Eleven cables rise as a 28 mm bundle through the centre of a robot's turning waist, and this part holds the bundle's upper end still on the turning deck. Take the waist's axis and the deck's machined face as datums. The cable tube, 50 mm across, ends with its rubber lip 10 mm above the deck. Two M5 threads lie in the deck at 34 mm to one side, and 38 and 60 mm along. The bundle must stand on the axis. It is held by a rubber-lined clip whose flat back lies 16.8 mm from the axis, with its M6 screw 19 mm along and 20 mm up. The cables pull sideways with up to 30 N as the waist turns. The need is 400 a year.

A small folded angle does this job: one bend, two holes for the deck and one for the clip. It is laser cut from 1.9 mm DC01 and zinc-plated.

The foot starts 24 mm along from the axis, so its nearest corner clears the tube by 4 mm. The upright stands with its face 16.8 mm from the axis, which puts the bundle in the middle.

From the upright a flag reaches back behind the bundle. Its lower edge is 12 mm above the deck, 2 mm over the tube's lip, and it is 16 mm high.

The flag is weakest at the clip's hole, where 9.4 mm of height remain. There 30 N x 19 mm bends it with 0.57 N m, about 100 MPa, which the steel bears without setting.

The model, in build123d:

```python
"""Harness bracket. An angle on the turret's deck that holds the bundle over the cable tube."""

import math
from build123d import *

DRAFT = 1.5
CLEAR = {3: 3.4, 4: 4.5, 5: 5.5, 6: 6.6, 8: 9, 10: 11}  # screw: clearance hole
BUNDLE_CLIP = dict(d=28, width=15, band=1, liner=1.8, legs=2.2, hole=6.4, reach=19, end=26.5, run=10.08, arc=304)
BRACKET_X = BUNDLE_CLIP["d"] / 2 + BUNDLE_CLIP["liner"] + BUNDLE_CLIP["band"]  # the face that carries the clip on the waist's axis
BRACKET_FOOT, BRACKET_Y, BRACKET_FLAG, BRACKET_H, BRACKET_CLIP_Z = 46, (24, 70), (-4, 12), 28, 20
BRACKET_SCREWS = [(34, y) for y in (38, 60)]
SHEET = 1.9
BEND_R = 2


def outline(points):
    """A face through (x, y) or (x, y, corner radius)."""
    with BuildSketch() as sketch:
        turn = sum(a[0] * b[1] - b[0] * a[1] for a, b in zip(points, points[1:] + points[:1]))
        Polygon(*[p[:2] for p in points[::1 if turn > 0 else -1]], align=None)
        for p in points:
            if len(p) > 2 and p[2]:
                fillet(sketch.vertices().sort_by_distance((p[0], p[1], 0))[0], p[2])
    return sketch.sketch


def block_face(x0, x1, y0, y1, r=0):
    return outline([(x0, y0, r), (x1, y0, r), (x1, y1, r), (x0, y1, r)])


def prism(face, z0, z1, draft=DRAFT, edge=0, at=Plane.XY):
    """The face, at its size on z0, drawn to z1 with draft; edge rounds the far rim."""
    with BuildPart() as part:
        extrude(face.moved(Pos(0, 0, z0)), amount=abs(z1 - z0), dir=(0, 0, math.copysign(1, z1 - z0)), taper=draft)
        if edge:
            fillet(part.faces().sort_by(Axis.Z)[-1 if z1 > z0 else 0].edges(), edge)
    return at.location * part.part


def bores(d, z0, z1, places=((0, 0),), at=Plane.XY):
    """Cylinders from z0 to z1, one at each place."""
    return [Solid.make_cylinder(d / 2, abs(z1 - z0), Plane((x, y, min(z0, z1)))).moved(at.location) for x, y in places]


def cut(*tools):
    """Gathers the cutters of one feature."""
    return [solid for tool in tools for solid in (tool if isinstance(tool, list) else [tool])]


ACROSS = Plane.YZ  # sections across X

(near, far), (tip, under) = BRACKET_Y, BRACKET_FLAG
angle = outline([(BRACKET_X, 0, SHEET + BEND_R), (BRACKET_FOOT, 0), (BRACKET_FOOT, SHEET), (BRACKET_X + SHEET, SHEET, BEND_R),
                 (BRACKET_X + SHEET, BRACKET_H), (BRACKET_X, BRACKET_H)])
with BuildPart() as part:
    add(prism(angle, -near, -far, 0, at=Plane.XZ))
    add(prism(block_face(tip, near, under, BRACKET_H), BRACKET_X, BRACKET_X + SHEET, 0, at=ACROSS))
    add(cut(bores(CLEAR[5], -1, 3, BRACKET_SCREWS), bores(CLEAR[6], 0, BRACKET_FOOT, [(BUNDLE_CLIP["reach"], BRACKET_CLIP_Z)], ACROSS)), mode=Mode.SUBTRACT)

result = part.part
```
